Job: connect a polyurethane air tube, 6.35 mm outside and 4 mm inside, to a valve's inlet. The tube is pushed on by hand and must hold at 8.3 bar.

The inlet's outer face is the datum. It has a 10-32 thread, 10.5 mm deep, in the end of an 11 mm hexagon. A recess 7 mm across and 0.95 mm deep holds a 4.5 x 1.2 mm O-ring, which your part has to cover and press flat. There is room for 23 mm beyond the face.

If the tube snags, it pulls sideways with 20 N. Sites with other tube swap this part for another, so a small spanner must be able to turn it. Output is 1,500 a year, and it should cost as little as possible.

Brass C360 cuts fast and needs no finish, so the part is turned complete from 8 mm hexagon bar, which also provides the spanner flats.

A round collar of 7.8 mm meets the inlet's face. It overlaps the 7 mm recess by 0.4 mm all round, so it closes the O-ring in and stops metal to metal. The 10-32 stud is 7 mm long, well clear of the thread's end.

The tube slides over a barb that starts at 3.6 mm, which enters the 4 mm bore easily, and widens to 4.8 mm. Behind this edge the neck drops back to 4 mm and the tube closes in on it. The whole part reaches 11.5 mm from the face.

With a 2 mm airway, the weakest place is the thread relief's 3.8 mm root: 20 N x 12.25 mm / 5 mm³ = 49 MPa, besides the tightening.

CAD program (FreeCAD, mm):

```python
"""Air fitting."""

from math import cos, radians, sin, sqrt, tan
import FreeCAD as App
import Part
from FreeCAD import Vector

NO10 = 4.83
CHAMFER = 0.5
FITTING_AF, FITTING_L, FITTING_COLLAR_D, FITTING_COLLAR_L = 8, 4.5, 7.8, 1.2
TUBE_ID = 4
FITTING_STUD = 7
FITTING_RELIEF = (3.8, 1.5)
AIRWAY = 2
BARB_D, BARB_TIP_D, BARB_L, BARB_CONE = 4.8, 3.6, 7, 3.5


def relief(d, root, width, top):
    """The low end, root and high end of a full-radius thread relief under this height."""
    middle = top - width / 2
    half = sqrt((width / 2) ** 2 - ((root + width - d) / 2) ** 2)
    return Vector(d / 2, 0, middle - half), Vector(root / 2, 0, middle), Vector(d / 2, 0, middle + half)


def stud_profile(d, root, length, bore):
    """The half section of a threaded stud under a shoulder at 0."""
    return [Vector(bore / 2, 0, -length), Vector(root / 2, 0, -length),
            Vector(d / 2, 0, (d - root) / 2 - length), Vector(d / 2, 0, 0)]


collar, tip = FITTING_COLLAR_D / 2, FITTING_L + BARB_L
crest = collar + CHAMFER / tan(radians(30))

stud = stud_profile(NO10, FITTING_RELIEF[0], FITTING_STUD, AIRWAY)  # 10-32 UNF
low, root, high = relief(NO10, *FITTING_RELIEF, 0)
lower = Part.makePolygon(stud[:3] + [low])
groove = Part.Arc(low, root, high).toShape()
upper = Part.makePolygon([
    high, stud[3],
    Vector(collar, 0, 0), Vector(collar, 0, FITTING_COLLAR_L), Vector(crest, 0, FITTING_COLLAR_L + CHAMFER),
    Vector(crest, 0, FITTING_L - CHAMFER), Vector(collar, 0, FITTING_L), Vector(TUBE_ID / 2, 0, FITTING_L),
    Vector(TUBE_ID / 2, 0, tip - BARB_CONE), Vector(BARB_D / 2, 0, tip - BARB_CONE),  # barb for 1/4 inch tube
    Vector(BARB_TIP_D / 2, 0, tip), Vector(AIRWAY / 2, 0, tip),
    stud[0],
])
profile = Part.Face(Part.Wire(lower.Edges + [groove] + upper.Edges))
fitting = profile.revolve(Vector(0, 0, 0), Vector(0, 0, 1), 360)

corner = FITTING_AF / 2 / cos(radians(30))
hexagon = Part.makePolygon([
    Vector(corner * cos(radians(60 * i)), corner * sin(radians(60 * i)), -tip) for i in range(6)
] + [Vector(corner, 0, -tip)])
fitting = fitting.common(Part.Face(hexagon).extrude(Vector(0, 0, 2 * tip)))

result = fitting
Part.show(result)
```
